A robot's wrist tilts between two prongs, and this part is its journal on one side, with a drive shaft running through it at up to 6,000 rpm. With z measured outward from the wrist's side face, the wrist offers a 36 mm bore and four M3 threads on a 43 mm circle; the prong's bearing (50 × 65 × 7 mm) lies at z = 9 to 16, and the shaft's two bearings (8 × 16 × 5) at z = 1.8 to 6.8 and 14 to 19. A gear hub of 15 mm reaches out to z = 0.8, and a 32 mm pulley starts at z = 23. The prong's bearing carries up to 600 N; 40 a year.

Three bearings share one axis here, so the part is turned from C45 in two chuckings, with outer and inner seats kept concentric.

A spigot, 3 mm long, centres it in the wrist's 36 mm bore and takes the side load. The journal is 50.005 mm, a light press for the bearing's inner ring, which stops against a 54 mm collar at z = 16. The collar ends at z = 19, which leaves the M3 heads room beside the pulley.

Inside, both ends are bored just under 16 mm for the shaft's bearings, with a 14 mm land between them as a shoulder for each. The inner bore runs on through the spigot, so the 15 mm gear hub turns in it with 0.5 mm all round.

Four 3.4 mm holes run the full length outside the spigot. The 600 N acts 12.5 mm out and makes 7.5 N m, or about 120 N in each loaded screw. The steel is blackened.

The model, in OpenSCAD:

```openscad
// Trunnion. Here z runs outward from the middle of the wrist, so the wrist's side face, the brief's z = 0, lies at z = 50.

$fn = 96;

eps = 0.01;

clear_3 = 3.4;
press = 0.02;
lead_in = 0.5;
snug = 0.005;
j6_x = 30;

bearing_6810_outside = 65 - 15;  // bore of the 6810
bearing_688_outside = 16;
bearing_688_width = 5;

gears_6_module = 1;
gears_6_pinion = 22;
gears_6_wheel = 64;
mitre_mount = 21;
fork_outer = 66;
wrist_half = 50;
wrist_cross = 36;
trunnion_collar = 3;
trunnion_bolts = [4, 43];  // count, circle

function centres(module_size, pinion, wheel) = module_size * (pinion + wheel) / 2;

j6_side = -sqrt(pow(centres(gears_6_module, gears_6_pinion, gears_6_wheel), 2) - pow(j6_x, 2));

start = wrist_half - 3;
end = fork_outer + trunnion_collar;

// Places on a bolt circle; they straddle x.
module ring(count, circle) {
    for (k = [0 : count - 1])
        rotate([0, 0, (k + 0.5) * 360 / count])
            translate([circle / 2, 0, 0])
                children();
}

// A turned body along z, with a lead-in at each edge.
module turned() {
    spigot = (wrist_cross - press) / 2;
    journal = (bearing_6810_outside + snug) / 2;
    collar = 54 / 2;
    seat = (bearing_688_outside - snug) / 2;
    bore = 14 / 2;
    inner_seat = mitre_mount - j6_side + bearing_688_width;
    outer_seat = end - bearing_688_width;

    rotate_extrude()
        polygon([
            // outside, upwards
            [spigot - lead_in, start],
            [spigot, start + lead_in],
            [spigot, wrist_half],
            [journal - lead_in, wrist_half],
            [journal, wrist_half + lead_in],
            [journal, fork_outer],
            [collar - lead_in, fork_outer],
            [collar, fork_outer + lead_in],
            [collar, end - lead_in],
            [collar - lead_in, end],
            // inside, downwards
            [seat + lead_in, end],
            [seat, end - lead_in],
            [seat, outer_seat],
            [bore + lead_in, outer_seat],
            [bore, outer_seat - lead_in],
            [bore, inner_seat + lead_in],
            [bore + lead_in, inner_seat],
            [seat, inner_seat],
            [seat, start + lead_in],
            [seat + lead_in, start],
        ]);
}

difference() {
    turned();
    translate([0, 0, wrist_half - eps])
        ring(trunnion_bolts[0], trunnion_bolts[1])
            cylinder(d = clear_3, h = end - wrist_half + 1);
}
```
